This part shuts in the air behind a small loudspeaker in a talking desk robot; the speaker wants at least 18 cm³ to sound full. The box drops into a 40.4 mm round opening and rests on the plate round it, whose top is the datum. A servo lies 30.3 mm below that face, so nothing may reach so deep. The speaker is 40 mm across and 42 over its rim, reaches 17 mm behind its mounting face, and has two ears 24.5 mm to each side of the middle, through which 2.2 mm screws run down into the plate. A foam ring, 43 mm outside, 36.8 inside and 2 mm thick, seals the joint and should be squeezed by 30%. Two wires of 1 mm each must get out below. The volume is 10,000 a year.

The opening fixes the width and the servo the depth, so the air has to come from thin walls and full use of the height. I make a plain cup in ABS with 1.6 mm walls, 40 mm across at the top and drawn in by 1° for the mould. It ends 28.2 mm below the plate's face, which leaves 2.1 mm over the servo. Less the speaker's own bulk, a little over 20 cm³ remain.

A 45 mm flange rests on the plate, with an ear at each side under the speaker's ears. The same two screws therefore hold speaker and box. On each ear stands a pad 1.4 mm high. The speaker bottoms on these pads, so the 2 mm foam is always squeezed by 30%, however hard the owner turns the screws.

The wires leave through a 2.1 mm hole in the floor, just wide enough for the two. Round wires don't fill a round hole: 1.9 of its 3.5 mm² stay open, so a drop of neutral-cure silicone must close it once the wires are through. The rounded bottom edge keeps the wall even round the corner.

The part in CadQuery (millimetres):

```python
"""Speaker box. Shuts in the back of the speaker's cone.
z is counted from the table under the robot; the face of the plate that the box rests on is at z = 90.7."""

import math
import cadquery as cq

DOWN = (0, 0, -1)
PLATE = 2.0  # thickness of the plate that the box rests on
DRAFT, PIN_DRAFT = 1.0, 0.6
SMALL_CLEAR = 2.5
SMALL_BOSS = 4.6
FOAM_GAP = 1.4
SERVO_END = 9.5
CRANK_Z = 79.0
CAP_Z = CRANK_Z + SERVO_END + 0.2
BOX_WALL, BOX_BOTTOM, BOX_FLANGE, BOX_LEAD = 1.6, 62.5, 45.0, (-5.0, -13.0)
BOX_TOP = CAP_Z + PLATE + BOX_WALL
SPEAKER_D, SPEAKER_EARS, SPEAKER_Z = 40.0, 24.5, BOX_TOP + FOAM_GAP


def slope(degrees):
    return math.tan(math.radians(degrees))


def peg(at, way, d, length, draft=PIN_DRAFT):
    """A boss or core pin, d across at its start, that widens along way."""
    cone = cq.Solid.makeCone(d / 2, d / 2 + length * slope(draft), length, cq.Vector(*at), cq.Vector(*way))
    return cq.Workplane(obj=cone)


under, inside = BOX_TOP - BOX_WALL, SPEAKER_D - 2 * BOX_WALL
ears = [(-SPEAKER_EARS, 0), (SPEAKER_EARS, 0)]

flange = cq.Workplane("XY", origin=(0, 0, under)).circle(BOX_FLANGE / 2).extrude(BOX_WALL)
lugs = cq.Workplane("XY", origin=(0, 0, under)).slot2D(2 * SPEAKER_EARS + 6.4, 6.4).extrude(BOX_WALL)
box = (
    flange.union(lugs)
    .union(peg((0, 0, under), DOWN, SPEAKER_D, under - BOX_BOTTOM, -DRAFT))
    .faces("<Z")
    .edges()
    .fillet(1.5 * BOX_WALL)
    .cut(peg((0, 0, BOX_TOP), DOWN, inside, BOX_TOP - BOX_BOTTOM - BOX_WALL, -DRAFT))
    .edges()
    .filter(lambda e: abs(e.Center().z - BOX_BOTTOM - BOX_WALL) < 0.01)
    .fillet(BOX_WALL / 2)
)

for x, y in ears:
    box = box.union(peg((x, y, SPEAKER_Z), DOWN, SMALL_BOSS + 0.4, FOAM_GAP))

screws = (
    cq.Workplane("XY", origin=(0, 0, under))
    .pushPoints(ears)
    .circle(SMALL_CLEAR / 2)
    .extrude(SPEAKER_Z - under)
)
lead = cq.Workplane("XY", origin=(*BOX_LEAD, BOX_BOTTOM)).circle(2.1 / 2).extrude(BOX_WALL)

result = box.cut(screws).cut(lead)
```
